- Closes the rear of a small robot joint's motor and holds its rear bearing, brake and encoder housing.
- Datum: the motor barrel's end face; plus points into the motor, angles from the motor lead.
- Barrel: 66 mm outside, 50 mm bore, M3 threads on a 59 mm circle at 45°, 135°, 225°, 315°.
- Stator stack ends at +6.5, ±0.35. Its windings, 46 mm across, reach back to +2.5.
- Bearing 20 × 32 × 7, from +1.5 to −5.5, free to slide, with a 1 mm wave spring behind it.
- Brake: 46 mm across, on a face at −9, three M3 screws on a 39 mm circle at 90°, 210°, 330°.
- Encoder housing: 47 mm bore reaching forward to −6, four M3 screws on a 59 mm circle from 22.5°.
- A 2.6 mm lead leaves at 0°.
- 1,200 yearly.

Bearing and encoder must be centred on the motor, and the brake must sit square to it, so their seats are turned on one round plate of 6061, which is then drilled and slotted.

The front pilot is 49.94 mm across and enters the barrel. It is a ring only 1.6 mm thick, so it passes round the windings with 0.4 mm to spare. It ends 0.8 mm short of the stack. Even a stack 0.35 mm too long can't lift the plate off the barrel, which alone sets its position.

The bearing's pocket is 32.03 mm wide, which lets the outer ring slide under its spring, and 8 mm deep: 7 for the bearing and 1 for the spring. Behind, a 46.94 mm pilot, 3 mm long, centres the encoder housing.

The brake's threads run right through and leave 2 mm of wall to the pocket. A 6 mm slot, open at the rim, lets the lead drop in sideways.

CAD program (build123d, mm):

```python
"""Small bearing plate. z = 0 lies in the joint's gap, so the barrel's end face is at z = -52; +z points into the motor, and the lead leaves along +x."""

import math
from dataclasses import dataclass
from build123d import *

SLIP = 0.04
PILOT_PLAY = 0.06
CLOSE = 0.03
EDGE = 0.3
CLEAR = {3: 3.4, 4: 4.5, 5: 5.5, 6: 6.6, 8: 9, 10: 11}
SUNK_DEPTH = 0.4
OUTPUT_FACE = 2
BAND_T = 2
BEARING_W = 7
WAVE_GAP = 1
SEAL_RAMP, SLEEVE_WALL = 25, 2.5  # angle of the cones that lead into the lip seals (DIN 3760)
CAM_HUB = 4
PLATE_T = 9
PILOT_H = 1.5
CUP_PILOT = 3
PLATE_LIP, STACK_ROOM = 1.6, 0.8  # the plate's pilot ends short of the bonded stack, whose length varies by 0.35
FLUTE_D = 5
FLUTE_DEPTH = 1
SHAFT_TAIL, TUBE_TAIL, READER_BACK = 5.5, 11, 13.5  # behind the brake: ends of rotor shaft and cable tube, and the reader
CUP_FLOOR = 5
BOARD_T = 1.6
BOARD_POST = 5
LEAD_SLOT = 6  # way of the motor lead through the bearing plate
PLATE_ANGLES = (45, 135, 225, 315)
CUP_ANGLES = [a - 22.5 for a in PLATE_ANGLES]
BRAKE_ANGLES = (90, 210, 330)  # of the reader's screws too


@dataclass(frozen=True, eq=False)
class Module:
    """One size of hollow joint module."""
    name: str
    skin: float  # the link's diameter at the joint
    frame: int  # strain wave gear: size, ratio, outside, length, depth of the outer ring's face
    ratio: int
    gear: float
    gear_l: float
    ring_face: float
    mount_pcd: float  # screw circle of the outer ring; long screws into the link, short ones into the housing
    mount_m: int
    mount_l: tuple
    spline: float  # circular spline: outside, screw circle, count, thread, length, height of the heads' seat
    out_pcd: float
    out_n: int
    out_m: int
    out_l: int
    out_seat: float
    cup: float  # pitch diameter of the flexspline, and width of the wave generator
    cam_w: float
    hub: float  # output hub and its pocket
    pocket: float
    socket: float  # bore of the next link on the output flange, and its radial screws
    radial_m: int
    radial_l: int
    axial: tuple  # tapped holes in the hub's face: circle, count, thread
    flange_t: float  # motor housing
    wall_t: float
    pilot: float
    boss: float
    barrel: float
    plate_pcd: float
    plate_m: int
    ledge: float  # bore of the link behind the module's seat
    watts: int  # frameless motor
    stator: float
    air_gap: float
    stack: float
    end_turn: float
    bore: float  # rotor shaft, from the inside and from the front
    nose: float
    ramp: float  # how far under a seal's track its lead-in starts, on the diameter
    journal: float
    rotor_seat: float
    brake_seat: float
    bearing: float
    seals: tuple  # outside of the lip seals on nose and sleeve
    tube: tuple  # cable tube: outside, wall
    tube_bearing: tuple  # number, bore, outside
    brake: tuple  # outside, length, screw circle, holding torque
    brake_screw_l: int
    shell: float  # outside of the encoder cup
    board: tuple  # outside, hole, screw circle
    pad: tuple  # thermal pad under the bridge: radius of its middle, length, width
    sockets: float  # circle of the board's sockets
    lanes: dict  # where each lead of the harness lies in the tube
    pair: float  # diameter of the motor rail's pair
    motor_lead: float
    rated: int
    peak: int
    speed: int
    grams: dict

    brim = property(lambda s: OUTPUT_FACE - s.gear_l)
    seat = property(lambda s: s.brim - s.flange_t)
    wall = property(lambda s: s.brim - s.wall_t)
    stack_front = property(lambda s: s.wall - 1 - s.end_turn)
    stack_rear = property(lambda s: s.stack_front - s.stack)
    barrel_end = property(lambda s: s.stack_rear - s.end_turn - 2.5)
    plate_front = property(lambda s: s.barrel_end + PILOT_H)
    plate_rear = property(lambda s: s.barrel_end - PLATE_T)
    brake_rear = property(lambda s: s.plate_rear - s.brake[1])
    shaft_end = property(lambda s: s.brake_rear - SHAFT_TAIL)
    tube_end = property(lambda s: s.brake_rear - TUBE_TAIL)
    reader = property(lambda s: s.brake_rear - READER_BACK)
    cup_bore = property(lambda s: s.brake[0] + 1)
    cup_front = property(lambda s: s.plate_rear + CUP_PILOT)
    cup_floor = property(lambda s: s.reader - BOARD_T)
    cup_rear = property(lambda s: s.cup_floor - CUP_FLOOR)
    board_front = property(lambda s: s.cup_rear - BOARD_POST)
    board_rear = property(lambda s: s.board_front - BOARD_T)
    play = property(lambda s: 0.1 if s.gear > 100 else SLIP)  # of the module in its link
    gear_float = property(lambda s: s.play + 0.02)  # of the gear on its pilot, where it finds the cam's axis
    socket_play = property(lambda s: 0.06 if s.gear > 100 else SLIP)  # of the output flange in the next
    sleeve = property(lambda s: s.journal + 2 * SLEEVE_WALL)
    ramp_l = property(lambda s: round(s.ramp / 2 / math.tan(math.radians(SEAL_RAMP)), 1))
    cam_rear = property(lambda s: -s.cam_w - CAM_HUB)
    lip_front = property(lambda s: s.stack_rear - STACK_ROOM)
    tube_bore = property(lambda s: s.tube[0] - 2 * s.tube[1])
    flute_pcd = property(lambda s: s.brake_seat - 2 * FLUTE_DEPTH + FLUTE_D)
    encoder_seat = property(lambda s: s.brake_seat - 2 * FLUTE_DEPTH - 0.4)
    band_seat = property(lambda s: s.skin - 2 * BAND_T)
    radial_seat = property(lambda s: s.band_seat / 2 - SUNK_DEPTH)
    out_angles = property(lambda s: [360 / s.out_n * (k + 0.5) for k in range(s.out_n)])
    axial_angles = property(lambda s: [360 / s.axial[1] * k for k in range(s.axial[1])])
    hub_dowel = property(lambda s: s.hub - 9)


NARROW_LANES = {"power": (-0.6, -2.6), "bus": (2.8, 0.5), "aux": (-1.6, 1.9)}
MEDIUM = Module("Medium", skin=110, frame=20, ratio=121, gear=90, gear_l=28.5, ring_face=-9.5, mount_pcd=84, mount_m=3, mount_l=(30, 22),
                spline=70, out_pcd=62, out_n=12, out_m=4, out_l=30, out_seat=16, cup=50, cam_w=10,
                hub=76, pocket=38, socket=99, radial_m=4, radial_l=12, axial=(46, 12, 4),
                flange_t=6, wall_t=4, pilot=72, boss=44, barrel=76, plate_pcd=69, plate_m=3, ledge=77.5,
                watts=200, stator=60, air_gap=39, stack=14, end_turn=4,
                bore=19, nose=22, ramp=2, journal=25, rotor_seat=29, brake_seat=24, bearing=37, seals=(30, 37),
                tube=(18, 1.5), tube_bearing=(6703, 17, 23), brake=(52, 15, 44, 0.9), brake_screw_l=22, shell=57,
                board=(60, 17, 44), pad=(19, 11, 13), sockets=42, lanes=NARROW_LANES, pair=3.8, motor_lead=2.8, rated=50, peak=113, speed=150,
                grams=dict(flexspline=65, outer=290, inner=170, spline=140, cam=100, core=140, winding=70, rotor=50, brake=150, disc=12))
SMALL = Module("Small", skin=92, frame=17, ratio=101, gear=80, gear_l=26.5, ring_face=-7.5, mount_pcd=74, mount_m=3, mount_l=(30, 22),
               spline=60, out_pcd=54, out_n=8, out_m=3, out_l=30, out_seat=17, cup=43, cam_w=9,
               hub=66, pocket=24, socket=81, radial_m=4, radial_l=10, axial=(35, 8, 5),
               flange_t=6, wall_t=4, pilot=62, boss=38, barrel=66, plate_pcd=59, plate_m=3, ledge=67.5,
               watts=100, stator=50, air_gap=33, stack=12, end_turn=4,
               bore=15, nose=18, ramp=2, journal=20, rotor_seat=24, brake_seat=19.5, bearing=32, seals=(26, 32),
               tube=(14, 1), tube_bearing=(6702, 15, 21), brake=(46, 14, 39, 0.6), brake_screw_l=22, shell=51,
               board=MEDIUM.board, pad=MEDIUM.pad, sockets=MEDIUM.sockets, lanes=NARROW_LANES, pair=MEDIUM.pair, motor_lead=2.6, rated=21, peak=70, speed=180,
               grams=dict(flexspline=55, outer=215, inner=115, spline=85, cam=65, core=80, winding=40, rotor=32, brake=110, disc=9))


def polar(diameter, angles):
    return [(diameter / 2 * math.cos(math.radians(a)), diameter / 2 * math.sin(math.radians(a))) for a in angles]


def on_circle(diameter, angles, z, down=False):
    """Places on a circle at height z, looking up, or down."""
    return [Pos(x, y, z) * Rot(180 * down, 0, 0) for x, y in polar(diameter, angles)]


def corners(profile):
    """The points of a turned profile of (diameter, z) or (diameter, z, chamfer), as (radius, z)."""
    points, out = [Vector(p[0] / 2, p[1]) for p in profile], []
    for k, (p, given) in enumerate(zip(points, profile)):
        out += [p + (q - p).normalized() * given[2] for q in (points[k - 1], points[(k + 1) % len(points)])] if given[2:] else [p]
    return [(p.X, p.Y) for p in out]


def half_section(profile, place=Pos()):
    return place * Plane.XZ.location * Face(Wire.make_polygon(corners(profile)))


def turn(profile, place=Pos(), mode=Mode.ADD):
    revolve(half_section(profile, place), Axis(place), mode=mode)


def holes(places, diameter, depth):
    """Holes that go down from each place."""
    with Locations(*places):
        Cylinder(diameter / 2, depth, align=(Align.CENTER, Align.CENTER, Align.MAX), mode=Mode.SUBTRACT)


def bearing_plate_profile(s):
    floor, pilot = s.plate_front - BEARING_W - WAVE_GAP, s.stator - PILOT_PLAY
    return [(s.bearing + CLOSE, s.plate_front, 0.5), (s.stator - 2 * PLATE_LIP, s.plate_front), (s.stator - 2 * PLATE_LIP, s.lip_front, EDGE), (pilot, s.lip_front, 0.5),
            (pilot, s.barrel_end), (s.barrel, s.barrel_end, EDGE), (s.barrel, s.cup_front, EDGE), (s.cup_bore - PILOT_PLAY, s.cup_front), (s.cup_bore - PILOT_PLAY, s.plate_rear, EDGE),
            (s.journal + 4, s.plate_rear, EDGE), (s.journal + 4, floor), (s.bearing + CLOSE, floor)]


def lead_slot_root(s):
    """Radius of the middle of the lead slot's round end."""
    return max(s.stator / 2 - 4, s.bearing / 2 + 4.5)


s = SMALL

with BuildPart() as plate:
    turn(bearing_plate_profile(s))
    holes(on_circle(s.plate_pcd, PLATE_ANGLES, s.plate_front), CLEAR[s.plate_m], PLATE_T + PILOT_H)
    holes(on_circle(s.brake[2], BRAKE_ANGLES, s.plate_front), s.plate_m, PLATE_T + PILOT_H)
    holes(on_circle(s.plate_pcd, CUP_ANGLES, s.barrel_end), 3, PLATE_T)
    with BuildSketch(Plane.XY.offset(s.plate_rear)):
        with Locations((lead_slot_root(s) + 10, 0)):
            SlotCenterToCenter(20, LEAD_SLOT)
    extrude(amount=s.lip_front - s.plate_rear, mode=Mode.SUBTRACT)

result = plate.part
```
